- Keeps mains leads away from a motor shaft that turns at up to 6000 rpm.
- Datum: the rear face of a ring-shaped circuit board, 1.2 mm thick, with a 35 mm hole.
- Resin is poured over the board to 1 mm above the datum, and must not run into the hole.
- Shaft: 16.5 mm across where it passes; the part goes over it from behind.
- A rotor plate ends 2.4 mm in front of the datum.
- Behind, a metal web from 8.1 to 11.1 mm has a 21 mm hole. The leads must not slip through between part and web.
- The leads run round the shaft behind the resin, no nearer than 10.5 mm to its axis.
- Heat above 100 °C, live parts close by; 50,000 a year.

A tube with a wide foot closes both ends of the leads' room. It must insulate and resist flame, so it is moulded in PBT-GF30 V0.

The foot is 38 mm wide and covers the board's hole. A 1 mm spigot of 34.9 mm centres it there and stays within the board's thickness, clear of the rotor plate. The foot is 1 mm thick, level with the resin, which bonds round its edge.

The tube is 10.5 mm long, so it reaches 2.4 mm into the web's hole. There it is 20.4 mm across and leaves a gap of 0.3 mm, too small for a lead. The 18 mm bore clears the shaft by 0.75 mm. Inside and outside both have half a degree of draft the same way, so the wall stays at 1.2 mm.

The model, in FreeCAD:

```python
"""Lead guard. A tube round the shaft, from the connection board into the middle plate: it shuts the leads' room off from the rotor."""

import math
import FreeCAD as App
import Part
from FreeCAD import Vector

LONG_DRAFT = 0.5
LEAD_IN = 0.3
SHEET = 0.5
LAYERS = 70
STACK_AT, STACK_L = 20.5, SHEET * LAYERS
STACK_END = STACK_AT + STACK_L
STATOR_BORE = 35
GUIDE_H = 5.2
TAIL_OUT = 0.5
LINK_AT = STACK_END + GUIDE_H
LINK_T = 1.2
LINK_ID = STATOR_BORE
RESIN_AT = LINK_AT + LINK_T + TAIL_OUT + 0.5
GUARD_ID, GUARD_OD, GUARD_L, GUARD_FLANGE_D, GUARD_SPIGOT_L = 18, 20.6, 10.5, 38, 1


def slope(length, angle):
    return length * math.tan(math.radians(angle))


def half_section(points):
    """The half section (r, z) of a round feature."""
    corners = [Vector(u, 0, v) for u, v in points]
    return Part.Face(Part.makePolygon(corners + corners[:1]))


def round_edge(shape, radius, z):
    """The circular edge of this radius round the Z axis, at height z."""
    return [e for e in shape.Edges if isinstance(e.Curve, Part.Circle)
            and abs(e.Curve.Radius - radius) < 1e-4 and abs(e.Curve.Center.z - z) < 1e-4]


r, flange, spigot_r = GUARD_ID / 2, RESIN_AT - LINK_AT - LINK_T, (LINK_ID - 0.1) / 2
taper, tip = slope(GUARD_L, LONG_DRAFT), GUARD_OD / 2 - slope(GUARD_L - flange, LONG_DRAFT)
guard = half_section([(r + taper, 0), (spigot_r - 1, 0), (spigot_r - 1, -GUARD_SPIGOT_L), (spigot_r - LEAD_IN, -GUARD_SPIGOT_L), (spigot_r, LEAD_IN - GUARD_SPIGOT_L), (spigot_r, 0),
                      (GUARD_FLANGE_D / 2, 0), (GUARD_FLANGE_D / 2, flange), (GUARD_OD / 2, flange), (tip, GUARD_L - 0.5), (tip - 0.4, GUARD_L), (r, GUARD_L)])
guard = guard.revolve(Vector(0, 0, 0), Vector(0, 0, 1), 360)
guard = guard.makeFillet(0.5, round_edge(guard, r + taper, 0) + round_edge(guard, GUARD_OD / 2, flange))

result = guard
Part.show(result)
```
